- Upper half of a small camera's case. It hangs the 11 g camera under a toy aircraft and lets it go by hand.
- Datum: centre of the joint with the lower half, y forward, z up.
- Rail on the aircraft, y −13.4 to 2.6: a slot 18 wide between z 10.4 and 12, closed at y −12.4, over lips that leave 14.6 between them and reach down to z 9.2. These are its sizes at the closed end: it opens toward the front with 0.6° of draft, so the lips' upper faces fall to z 10.24 there. The camera slides on from the front.
- Lower half: outline 37.6 x 42, corners of 7; 1.7 mm screws come up at (±12.5, ±12).
- Lens block 8.4 wide, 5 long, 8.4 high at y 12.3, with a 7 mm barrel forward.
- Cable grommet with a 3.2 neck in the right wall at y −7.
- Landing load about 2 N downward. No rattle, and no fitting backwards.
- 100,000 a year.

The rail decides the roof. Two hooks run on its lips for 13.5 mm, with tapered ends to find the slot. They have 0.2 mm of play, to be taken up by small ribs so that the picture does not shake. Rail and hooks are separate mouldings, each good to about ±0.05 mm, so with ribs that crush by only 0.04 mm a loose pair would keep up to 0.06 mm of play and rattle. The ribs therefore crush by 0.14 mm on first fitting, which leaves 0.04 mm in the loosest pair. They come to a narrow edge so that they give way by hand: at 60 MPa and a friction of 0.3 the first push takes an estimated 30 N, and 50 N in the tightest pair.

The closed end of the slot stops the camera going back. A catch 1 mm high snaps up behind the rail's rear face and stops it coming forward. The catch sits on a tongue 8 mm wide and 2 mm thick, freed by slits in the roof and rear wall. Pressing the ledge at its end, with an estimated 4 N, releases it. A rib across the roof butts on the rail if the case is offered backwards.

It is moulded in ABS with 1 mm walls. The roof is open under the hooks, so blades of the core form them and no slide is needed. If these openings ended flush with the hooks, the blades would rub on the other half of the mould without draft, wear and leave flash. Each opening therefore reaches 0.1 mm past its hook at its outer side and its front end, which gives the blades 4° there. Inside are four screw bosses and half of the lens cradle.

The part in build123d (millimetres):

```python
"""Camera top."""

import math
from functools import cache
from build123d import *

WALL = 1
BOSS_DRAFT = 0.6
DRAFT = 1
PILOT = 1.3
BOSS_R = 1.9
KEEL_Z = -24
CAMERA_W, CAMERA_FRONT, CAMERA_CORNER, CAMERA_EDGE = 37.6, 43.4, 7, 3.5
CAMERA_L, CAMERA_HALF, CAMERA_Z = 42, 9, -36
CAMERA_Y = CAMERA_FRONT - CAMERA_L / 2
CAMERA_SCREWS = (25, 24)
BARREL_D, LENS_BLOCK, LENS_Y = 7, (8.4, 5, 8.4), 12.3
TRACK_W, TRACK_H, TRACK_LIP, TRACK_REAR, TRACK_FRONT = 18, 1.6, 1.7, 10, 25  # belly rail
HOOK_L, HOOK_PLAY, HOOK_LEAD, CRUSH = 13.5, 0.2, 1, 0.14  # ribs take up the play and are crushed by that much
BLADE_ROOM = 0.1  # from a hook to the edge of its opening: it gives the core's blade 4 degrees of draft
TONGUE_W, TONGUE_T, TONGUE_ROOT, TONGUE_GAP, CATCH_H = 8, 2, 2, 2.4, 1
LEAD_Y, LEAD_HOLE = -7, 3.2
ON = (Align.CENTER, Align.CENTER, Align.MIN)
CUT = Mode.SUBTRACT


def tan(degrees):
    return math.tan(math.radians(degrees))


def post(radius, root, tip, draft=BOSS_DRAFT, mode=Mode.ADD):
    """A round boss or cored hole along z: that radius at its tip, wider by the draft at its root."""
    length, wide = abs(tip - root), radius + abs(tip - root) * tan(draft)
    with Locations((0, 0, min(root, tip))):
        if draft:
            Cone(*((wide, radius) if root < tip else (radius, wide)), length, align=ON, mode=mode)
        else:
            Cylinder(radius, length, align=ON, mode=mode)


def pad(width, length, root, tip, corner=0.0, draft=DRAFT, mode=Mode.ADD):
    """A rectangular boss, rib or pocket along z: that size at its tip, wider by the draft at its root."""
    grown = abs(tip - root) * tan(draft)
    with BuildSketch(Plane.XY.offset(root), mode=Mode.PRIVATE) as outline:
        if corner:
            RectangleRounded(width + 2 * grown, length + 2 * grown, corner + grown)
        else:
            Rectangle(width + 2 * grown, length + 2 * grown)
    add(Solid.extrude_taper(outline.sketch.face(), (0, 0, tip - root), draft) if draft else Solid.extrude(outline.sketch.face(), (0, 0, tip - root)), mode=mode)


def top_edges(part):
    return part.faces().sort_by(Axis.Z)[-1].outer_wire().edges()


def bottom_edges(part):
    return part.faces().sort_by(Axis.Z)[0].outer_wire().edges()


def camera_form(inset=0.0, side=1):
    with BuildPart() as form:
        shrink = CAMERA_HALF * tan(DRAFT) + inset
        pad(CAMERA_W - 2 * shrink, CAMERA_L - 2 * shrink, 0, side * (CAMERA_HALF - inset), CAMERA_CORNER - shrink)
        fillet(top_edges(form) if side > 0 else bottom_edges(form), CAMERA_EDGE - inset)
    return form.part


def camera_fittings(side):
    """The cradle of the lens block in one half."""
    with Locations((0, LENS_Y)):
        pad(LENS_BLOCK[0] + 2.2, LENS_BLOCK[1] + 2.2, side * (CAMERA_HALF - WALL / 2), 0, 0, BOSS_DRAFT)
        pad(LENS_BLOCK[0] + 0.05, LENS_BLOCK[1] + 0.05, 0, side * (CAMERA_HALF - WALL), 0, BOSS_DRAFT, CUT)


def camera_openings():
    """Round the lens barrel, the flat cable and the supply lead."""
    with BuildPart() as openings:
        with Locations(Location((0, LENS_Y, 0), (-90, 0, 0))):
            Cylinder(BARREL_D / 2 + 0.05, CAMERA_L / 2, align=ON)
        with Locations(Location((0, CAMERA_L / 2, 0), (-90, 0, 0))):
            Cone(BARREL_D / 2 + 0.05, BARREL_D / 2 + 1.25, 1.2)
        with Locations((0, LENS_Y - LENS_BLOCK[1] / 2)):
            Box(6.6, 4, 2)
        with Locations(Location((CAMERA_W / 2, LEAD_Y, 0), (0, 90, 0))):
            Cylinder(LEAD_HOLE / 2, 5)
    return openings.part


def tongue_slits():
    """They free a tongue that runs over the roof and down the rear wall."""
    end = -CAMERA_L / 2 - 3.5
    with BuildPart() as slits:
        with Locations((0, (TONGUE_ROOT + end) / 2)), GridLocations(TONGUE_W + 1.2, 1, 2, 1):
            pad(1.2, TONGUE_ROOT - end, -0.5, CAMERA_HALF + 1)
        with Locations((0, end + 3.2)):
            pad(TONGUE_W + 1.2, 5.6, -0.5, TONGUE_GAP)
    return slits.part


def hook_window(side):
    """The room under a hook, down through the roof; it follows the draft of the rail's lip."""
    rear, lip, neck = TRACK_REAR - CAMERA_Y, KEEL_Z - TRACK_H - CAMERA_Z, TRACK_W / 2 - TRACK_LIP - HOOK_PLAY
    length = HOOK_L + BLADE_ROOM
    with BuildPart() as window:
        with BuildSketch(Plane.YZ.offset(side * neck)):
            Polygon((rear, 0), (rear + length, 0), (rear + length, lip - length * tan(BOSS_DRAFT)), (rear + HOOK_LEAD, lip - HOOK_LEAD * tan(BOSS_DRAFT)), (rear, lip + 0.4), align=None)
        extrude(amount=side * (TRACK_LIP + BLADE_ROOM))
    return window.part


def camera_hooks():
    """Two hooks with a lead-in run on the rail's lips. Crush ribs beside and under the lips hold the camera steady."""
    rear, lip, neck = TRACK_REAR - CAMERA_Y, KEEL_Z - TRACK_H - CAMERA_Z, TRACK_W / 2 - TRACK_LIP - HOOK_PLAY
    ribs = (rear + 2.5, rear + HOOK_L - 1)
    with BuildPart() as hooks:
        with BuildSketch(Plane.XY.offset(CAMERA_HALF)):
            Polygon((neck - WALL, rear), (neck - 0.5, rear), (neck + TRACK_LIP, rear + 2 * HOOK_LEAD), (neck + TRACK_LIP, rear + HOOK_L), (neck - WALL, rear + HOOK_L), align=None)
        extrude(amount=lip + WALL - CAMERA_HALF)
        add(hook_window(1), mode=CUT)
        for y in ribs:  # they come to a narrow edge, which gives way by hand
            with BuildSketch(Plane.XY.offset(CAMERA_HALF)):
                Polygon((neck - 0.1, y - 0.25), (neck + HOOK_PLAY + CRUSH, y), (neck - 0.1, y + 0.25), align=None)
            extrude(amount=lip + WALL / 2 - CAMERA_HALF)
            with Locations((neck + TRACK_LIP + 1, y)):
                pad(0.1, 0.3, CAMERA_HALF, CAMERA_HALF + HOOK_PLAY + CRUSH, 0, 30)
        mirror(about=Plane.YZ)
    return hooks.part


@cache
def make_camera_top():
    roof, catch = CAMERA_HALF - WALL, TRACK_REAR - CAMERA_Y - WALL - 0.15
    with BuildPart() as room:
        add(camera_form(WALL))
        with Locations((0, (TONGUE_ROOT + 4 - CAMERA_L / 2) / 2)):  # the tongue is thicker than the roof
            pad(TONGUE_W + 1.2, TONGUE_ROOT + 4 + CAMERA_L / 2, CAMERA_HALF, CAMERA_HALF - TONGUE_T, mode=CUT)
    with BuildPart() as case:
        add(camera_form())
        add(room.part, mode=CUT)
        # Inside, hooks and catch
        with GridLocations(*CAMERA_SCREWS, 2, 2):
            post(BOSS_R, CAMERA_HALF - WALL / 2, 0)
            post(PILOT / 2, 0, roof, mode=CUT)
        camera_fittings(1)
        add([camera_openings(), hook_window(1), hook_window(-1)], mode=CUT)
        add(camera_hooks())
        with Locations((0, TRACK_FRONT - CAMERA_Y + 1)):  # this rib butts on the rail if the camera is offered backwards
            pad(TRACK_W + 2, WALL, CAMERA_HALF, KEEL_Z - CAMERA_Z - 0.6)
        with BuildSketch(Plane.YZ):
            Polygon((catch - 2.6, CAMERA_HALF), (catch, CAMERA_HALF), (catch - 0.05, CAMERA_HALF + CATCH_H), (catch - 0.7, CAMERA_HALF + CATCH_H), align=None)
            with Locations((-CAMERA_L / 2 - 1, TONGUE_GAP + WALL / 2)):  # a finger presses this ledge down with about 4 N to free the catch
                Rectangle(3, WALL)
        extrude(amount=TONGUE_W / 2 + 0.5, both=True)
        add(tongue_slits(), mode=CUT)
    return case.part


result = make_camera_top()
```
